Background: at the tail of a multirotor, a 3 mm deck and a 2 mm top plate are held apart by four pillars. The top plate carries the battery pack.

Requirements, from the deck's upper face:
- top plate's underside at 23 mm;
- an M3x8 screw comes up through the deck at all four, and an M3x6 comes down through the top plate at two;
- an antenna holder with 5.3 mm bores slides down over two of the pillars, and cable ties grip the other two;
- one pillar may briefly take the whole 69 N payload;
- the top plate comes off often for repairs, so the threads must last;
- 2,000 a year, all interchangeable.

The antenna holder has to slide over it, so the pillar is plain and round, 5 mm across, with 0.3 mm of play in the 5.3 mm bores. Hexagon bar would suit a spanner but not those sleeves or a cable tie.

It is turned from aluminium 6061 and anodised. A nylon pillar would be lighter, but its threads would wear with repeated opening.

One 2.5 mm hole runs right through, and each end is tapped M3 for 7 mm. The screws enter 5 mm from the deck and 4 mm from the top plate, so neither reaches the end of its thread. Both ends are alike and the part can't be fitted upside down.

Round the thread 12.6 mm² of metal remains, so 69 N gives 5.5 MPa. Chamfers of 0.3 mm lead the holder on.

The model, in CadQuery:

```python
"""Tail standoff."""

import cadquery as cq

M3 = 3
M3_TAP_DRILL = 2.5
PRESS_NUT_H = 1.5
EDGE = 0.3  # lead-in chamfer
ARM_T = 7
DECK_T = 3
POST_L = 50
FOOT_FLOOR = 4
STANDOFF_D, STANDOFF_THREAD, NOSE_STANDOFF_L = 5, 7, 33
Z_BOTTOM = FOOT_FLOOR + POST_L + PRESS_NUT_H
Z_ARM = Z_BOTTOM + DECK_T
Z_CLAMP = Z_ARM + ARM_T
Z_DECK = Z_CLAMP + DECK_T
Z_TOP = Z_ARM + NOSE_STANDOFF_L
TAIL_STANDOFF_L = Z_TOP - Z_DECK


def sleeve(diameter, bore, length, broken=(0, -1)):
    """A plain turned sleeve; broken: its lower (0) and upper (-1) outer edge."""
    part = cq.Workplane("XY").circle(diameter / 2).extrude(length)
    for end in broken:
        part = part.faces(("<Z", ">Z")[end]).edges().chamfer(EDGE)
    return part.faces(">Z").workplane(origin=(0, 0, length)).hole(bore)


length = TAIL_STANDOFF_L

result = (
    sleeve(STANDOFF_D, M3_TAP_DRILL, length)
    .faces(">Z").workplane(origin=(0, 0, length)).hole(M3, STANDOFF_THREAD)
    .faces("<Z").workplane(origin=(0, 0, 0)).hole(M3, STANDOFF_THREAD)
)
```
